We need a fixed point where a paint booth's hoses end and the arm's own tubes begin, so that a tug on a hose never reaches the arm.

Three lines pass through: paint, spraying air and pilot air, each at 6 bar with G1/8 threads on both sides. A fourth carries 4.8 bar air on M5 threads. On the arm's side the G1/8 fittings are 13.8 mm across with 6 mm of thread, and the M5 fitting is 9.8 mm across with 4 mm. All are round and are tightened by a hexagon key from inside.

It stands on a 15 mm steel floor plate with two M6 threads 60 mm apart. Measured from the midpoint between them, the plate ends 45 mm away along their line. An M4 earth screw must go on top, clear of the fittings. Expect solvent and paint drips. 30 a year.

Four lines have to cross one small block without meeting, and each must take a fitting from both sides. Straight through-holes do that: each is drilled and tapped in one pass, with no plugs and no cross-drillings. Paint can still settle in the 8 mm of bare thread between its two fittings, so that line must be flushed with solvent before the paint dries.

The three G1/8 ports sit 16 mm apart, which leaves 2.2 mm between the 13.8 mm fittings and 6.3 mm of metal between the threads. The M5 port sits higher, between two of them, and its fitting clears theirs by 1 mm. No spanner fits between them, so the booth's side needs round fittings too, no wider than these and tightened from inside.

The block is 20 mm thick, so two 6 mm threads meet with 8 mm to spare. It is 76 mm long and 32 mm high. The M6 screws pass down through its ends, outside the ports. The M4 earth hole is in the top face, between two ports and more than 4 mm clear of them.

It is milled from stainless steel 303 flat bar, which taps cleanly, and left bare, so the earth screw finds clean metal. Aluminium would be cheaper to cut, but paint and solvent touch the block under pressure, and a halogenated solvent, such as methylene chloride, can react violently with aluminium. For the same reason the booth's paint fitting must not be aluminium either. The block weighs 0.33 kg where aluminium would weigh 0.11, which doesn't matter on a floor plate. Stainless fittings can seize in stainless threads, so theirs get a smear of anti-seize paste. It must be free of silicone, which would spoil the paint, and of aluminium powder, which many such pastes contain and which would bring the same danger back.

The model, in build123d:

```python
"""Supply block."""

import math
from collections import namedtuple
from build123d import *

G18 = 9.73  # G1/8, ISO 228
PITCH = {3: 0.5, 4: 0.7, 5: 0.8, 6: 1, 8: 1.25, G18: 0.907, 12: 1, 16: 1.5, 19: 1, 20: 1.5, 22: 1.5, 25: 1.5, 32: 1.5}
CLEAR = {3: 3.4, 4: 4.5, 5: 5.5, 6: 6.6, 8: 9}
DRILL_POINT = 140


def grid(xs, ys):
    return [(x, y) for x in xs for y in ys]


def flanks(half, spots):
    """Places on the faces x = -half and x = half, for spots (y, z)."""
    return [Pos(side * half, y, z) * Rot(0, side * 90, 0) for side in (-1, 1) for y, z in spots]


BLOCK_SIZE = (20, 76, 32)  # stainless steel 303: halogenated solvents can react violently with aluminium
BLOCK_SCREWS = grid((0,), (-30, 30))
PORTS, BALANCE_PORT_AT = (-16, 0, 16), (-8, 26)
Fitting = namedtuple("Fitting", "tube thread stud d length grip bore")
FITTING_4 = Fitting(4, 5, 4, 9.8, 16.5, 15, 2.5)
BLOCK_EARTH = Pos(0, 8, BLOCK_SIZE[2]) * Rot(0, 0, 180)
BLOCK_PORTS = flanks(BLOCK_SIZE[0] / 2, grid(PORTS, (BLOCK_SIZE[2] / 2,)))[:3]
BALANCE_PORT = flanks(BLOCK_SIZE[0] / 2, [BALANCE_PORT_AT])[0]
UNDER_TOP = (Align.CENTER, Align.CENTER, Align.MAX)


def above(spots, z):
    return [Pos(x, y, z) for x, y in spots]


def half_section(*corners):
    """Half the section of a turned piece from corners (diameter, z); a third number chamfers that corner."""
    points = [Vector(c[0] / 2, c[1]) for c in corners]
    outline = []
    for k, (point, corner) in enumerate(zip(points, corners)):
        neighbours = (points[k - 1], points[(k + 1) % len(points)])
        outline += [point + (n - point).normalized() * corner[2] for n in neighbours] if len(corner) > 2 else [point]
    with BuildSketch(Plane.XZ) as section:
        with BuildLine():
            Polyline(outline, close=True)
        make_face()
    return section.sketch


def blind_holes(places, d, depth):
    point = d / 2 / math.tan(math.radians(DRILL_POINT / 2))
    with Locations(*places):
        add(Solid.revolve(half_section((0, 0), (d, 0), (d, -depth), (0, -depth - point)).face(), 360, Axis.Z), mode=Mode.SUBTRACT)


def plain_holes(places, d, depth):
    with Locations(*places):
        Cylinder(d / 2, depth, align=UNDER_TOP, mode=Mode.SUBTRACT)


def tap_drill(thread):
    return round(thread - PITCH[thread] + 0.01, 1)


def tapped_holes(places, thread, depth):
    blind_holes(places, tap_drill(thread), depth + 3 * PITCH[thread])
    plain_holes(places, thread, depth)


length, _, height = BLOCK_SIZE
with BuildPart() as block:
    with BuildSketch():
        RectangleRounded(*BLOCK_SIZE[:2], 3)
    extrude(amount=height)
    plain_holes(above(BLOCK_SCREWS, height), CLEAR[6], height)
    plain_holes(BLOCK_PORTS, G18, length)  # G1/8 both ends: paint, spraying air, pilot air
    plain_holes([BALANCE_PORT], FITTING_4.thread, length)
    tapped_holes([BLOCK_EARTH], 4, 7)

result = block.part
```
